A fast robot's swinging arm is a closed, welded stainless box between a Ø90 hub and a Ø20 crossbar, whose parallel axes are 320 mm apart. This piece closes the side that faces away from the drive. Its outer face lies 3 mm from the arm's centre plane at the hub's axis and 27 mm from it at the crossbar's.

Two strips, 1.5 mm thick, close the box above and below, flush with the outsides of hub and crossbar; this piece fits between them. The drive can put 278 N m into the arm at the hub. Every gram has to be accelerated, and the arm is hosed down. Thirty are needed a year.

The sides of the box stand upright to the load, so they carry its shear, and they share the bending with the strips. Just outside the hub this wall is 77 mm high, and 239 N m of the drive's peak is left there. Leaving the strips out, two such walls of 1.5 mm see 239,000 × 38.7/116,000 = 80 MPa, well under the yield of 304. The height then tapers to about 18 mm at the crossbar. It counts squared, so the walls alone are worst off 243 mm from the hub's axis: 67 N m is left there on a height of 34 mm, which gives 67,000 × 17/9,800 = 116 MPa, still little more than half the yield of about 205 MPa. The piece weighs about 0.16 kg.

It stays flat. The splay of 24 mm over 320 is 4.3°, so I lengthen the outline by 0.3% and tilt the whole sheet, with no bend to make. The laser cuts a hollow of 45.1 mm radius for the hub and one of 10.15 mm for the crossbar, so all edges butt and the parts locate each other for the weld. I make no holes in it, because a sealed box keeps the wash water out.

The part in FreeCAD (millimetres):

```python
"""Arm outer wall."""

import math
import FreeCAD as App
import Part
from FreeCAD import Vector

UPPER_ARM = 320
HUB_R = 45
ARM_SIDE, ARM_ROOT, ARM_T = 27, 3, 1.5
CROSSHEAD_D = 20


def cos(a):
    return math.cos(math.radians(a))


def tan(a):
    return math.tan(math.radians(a))


TAPER = math.degrees(math.asin((HUB_R - CROSSHEAD_D / 2) / UPPER_ARM))
SPLAY = math.degrees(math.atan((ARM_SIDE - ARM_ROOT) / UPPER_ARM))


def arm_side(stretch):
    """A side wall, which butts against the hub, the crosshead and both strips."""
    height = lambda x: (HUB_R - ARM_T - 0.05) / cos(TAPER) - x * tan(TAPER)
    points = [Vector(x * stretch, s * height(x), 0) for x, s in ((20, -1), (UPPER_ARM - 7, -1), (UPPER_ARM - 7, 1), (20, 1))]
    wall = Part.Face(Part.makePolygon(points + points[:1])).extrude(Vector(0, 0, ARM_T))
    hub = Part.makeCylinder(HUB_R + 0.1, ARM_T + 2, Vector(0, 0, -1))
    hub.rotate(Vector(0, 0, 0), Vector(0, 0, 1), 180)  # keeps the seam out of the wall
    crosshead = Part.makeCylinder(CROSSHEAD_D / 2 + 0.15, ARM_T + 2, Vector(UPPER_ARM * stretch, 0, -1))
    return wall.cut(hub).cut(crosshead).removeSplitter()


def make_arm_outer_wall():
    """Drawn flat: the hub's axis meets the outer face at the origin, and the thickness runs inward, along z."""
    return arm_side(1 / cos(SPLAY))


result = make_arm_outer_wall()
Part.show(result)
```
